At the centre of a toy robot's radar dish stands a thin tube with a lamp in its tip. Design the red cap that covers it and glows.

From the tube's tip: the tube is 7.1 mm in diameter for 3 mm back, then widens. It is moulded in one with the dish, of ABS, and the dish is painted silver. The cap slips over the last 2 mm. The 3 mm lamp stands 3.2 mm out of the tip. Nothing limits the cap in front, but it sticks out past the dish's rim, so it gets knocked, and it must have no sharp point.

It is a small part that fingers can grip, so it has to stay on under a 90 N pull. Indoor use. Annual need: 60,000.

Because it has to take knocks and to glow, the cap is clear red polycarbonate, injection moulded. The cap is not painted.

It is a hollow dome on a short skirt, 10 mm across and 9.3 high, with a 1.4 mm wall. The inside starts at 7.2 mm and leans in 1 degree, so it slides over the 7.1 mm tube and draws off its core.

It is glued. Over 2 mm of tube the joint has 3.14 x 7.1 x 2 = 45 mm², so 90 N asks 2 MPa of the glue in shear. The last 2 mm of the tube must be masked when the dish is painted. Glue on paint holds only as well as the paint does, and 2 mm in, the cap is 7.13 mm wide: a coat of 0.02 mm makes the tube 7.14 mm, and the cap would stop short.

The inside is 7.9 mm high. The lamp's tip comes 5.2 mm up from the cap's open end, so 2.7 mm stay free above it. The dome runs smoothly out of the skirt and leaves no point.

The part in CadQuery (millimetres):

```python
"""Dish lens, along Z from its open end, which lies 2 mm behind the tube's tip; the dome points to +Z."""

import math
import cadquery as cq

DRAFT = 1.0


def tan(a):
    return math.tan(math.radians(a))


d = 10
skirt = 4.6
high = 9.3
wall = 1.4


def dome_mid(x, top):
    """Middle of the arc from the dome's top on the axis to (x, skirt)."""
    h = top - skirt
    radius = (x**2 + h**2) / (2 * h)
    a = math.atan2(x, radius - h) / 2
    return radius * math.sin(a), top - radius + radius * math.cos(a)


r, inner = d / 2 - skirt * tan(DRAFT), d / 2 - wall
r_inner = inner - skirt * tan(DRAFT)

result = (
    cq.Workplane("XZ")
    .moveTo(r_inner, skirt)
    .lineTo(inner, 0)
    .lineTo(d / 2, 0)
    .lineTo(r, skirt)
    .threePointArc(dome_mid(r, high), (0, high))
    .lineTo(0, high - wall)
    .threePointArc(dome_mid(r_inner, high - wall), (r_inner, skirt))
    .close()
    .revolve(360, (0, 0, 0), (0, 1, 0))
)
```
